- Holds down one ear of a contactor's laminated magnet core by filling the height between ear and housing.
- Datum: middle of the ear's top face, on its cross slot. x points outward, z up.
- Ear: x = -6 to +4 mm, 18 mm thick along y. The slot runs along y, 2.4 mm wide and 1.7 mm deep.
- Housing: a flat face at z = 12, between x = -5 and -1, at least 35 mm long. It closes down over the piece at assembly.
- Moving armature: its side is at x = -6, above the ear.
- Copper shading ring round the core's leg: it stands out to x = -4.4, between z = 2 and 3.5, and is 21.6 mm long along y.
- Free space outward: a window 32 mm wide, to x = 7.7.
- Upward load: a cushion under the core gives about 120 N and the contact springs 29 N, shared by two ears: 149 / 2 = 75 N. The magnet also hammers at each closing.
- Cabinet air, -5 to +50 °C, next to a warm coil and live parts.
- Make 100,000 a year.

This is a strut trapped between two faces, so it needs location but no screw. It is injection moulded in flame-retardant PA6, which is tough enough for repeated blows.

A 2 mm key, 1.5 mm deep, drops into the ear's slot and fixes the piece along x. Two lips, 18.4 mm apart, straddle the 18 mm stack and fix it along y. The piece therefore stays put while the housing is lowered.

The post rises to z = 12 and meets the housing's 4 mm wide face. It is 2.2 × 12 mm at its foot and about 1.8 × 11.6 mm at the top after draft. There 75 N gives 75 / 21 = 3.6 N/mm², low enough for warm nylon under constant load. The post stands directly over the ear, so it is compressed rather than bent.

The inner side stays 2.3 mm clear of the armature and 0.7 mm clear of the shading ring, of which the key's play in its slot can take 0.2 mm. A 15 mm wide tongue reaches out into the window.

The part in FreeCAD (millimetres):

```python
"""Core retainer."""

import math

import FreeCAD as App
import Part
from FreeCAD import Vector

DRAFT = 1
SIDES = (-1, 1)
BASE_H = 53
STACK = 18
CORE_Z = 14
CORE_EAR_X, CORE_EAR_Z, KEY_X = 40, (18, 27), 36


def pm(half, middle=0):
    return middle - half, middle + half


def outline(x, y, z, r=0):
    """A rectangle between limits at height z, with its corners rounded to r."""
    (x0, x1), (y0, y1) = x, y
    if not r:
        return Part.makePolygon([Vector(x0, y0, z), Vector(x1, y0, z), Vector(x1, y1, z),
                                 Vector(x0, y1, z), Vector(x0, y0, z)])
    up = Vector(0, 0, 1)
    return Part.Wire([
        Part.makeLine(Vector(x0 + r, y0, z), Vector(x1 - r, y0, z)),
        Part.makeCircle(r, Vector(x1 - r, y0 + r, z), up, 270, 360),
        Part.makeLine(Vector(x1, y0 + r, z), Vector(x1, y1 - r, z)),
        Part.makeCircle(r, Vector(x1 - r, y1 - r, z), up, 0, 90),
        Part.makeLine(Vector(x1 - r, y1, z), Vector(x0 + r, y1, z)),
        Part.makeCircle(r, Vector(x0 + r, y1 - r, z), up, 90, 180),
        Part.makeLine(Vector(x0, y1 - r, z), Vector(x0, y0 + r, z)),
        Part.makeCircle(r, Vector(x0 + r, y0 + r, z), up, 180, 270),
    ])


def block(x, y, z, r=0):
    """A drafted block between limits; it is widest at the first limit on its axis."""
    inset = abs(z[1] - z[0]) * math.tan(math.radians(DRAFT))
    wide = outline(x, y, z[0], r)
    narrow = outline((x[0] + inset, x[1] - inset), (y[0] + inset, y[1] - inset), z[1], r - inset if r else 0)
    return Part.makeLoft([wide, narrow], True, True)


def box(x, y, z):
    return Part.makeBox(x[1] - x[0], y[1] - y[0], z[1] - z[0], Vector(x[0], y[0], z[0]))


retainer = box((-3.7, CORE_EAR_X - KEY_X), pm(STACK / 2 + 1.4), (0, 1.5))
parts = [box(pm(1), pm(STACK / 2 + 1.4), (-1.5, 0))]  # key
for s in SIDES:
    parts.append(box((-3.7, CORE_EAR_X - KEY_X), pm(0.6, s * (STACK / 2 + 0.8)), (-1.5, 0)))
parts.append(block((-3.7, 7.5), pm(7.5), (1.5, 3.8), r=1))
parts.append(block((-3.7, -1.5), pm(6), (1.5, BASE_H - CORE_Z - CORE_EAR_Z[1])))  # bears under the body

result = retainer.multiFuse(parts).removeSplitter()
Part.show(result)
```
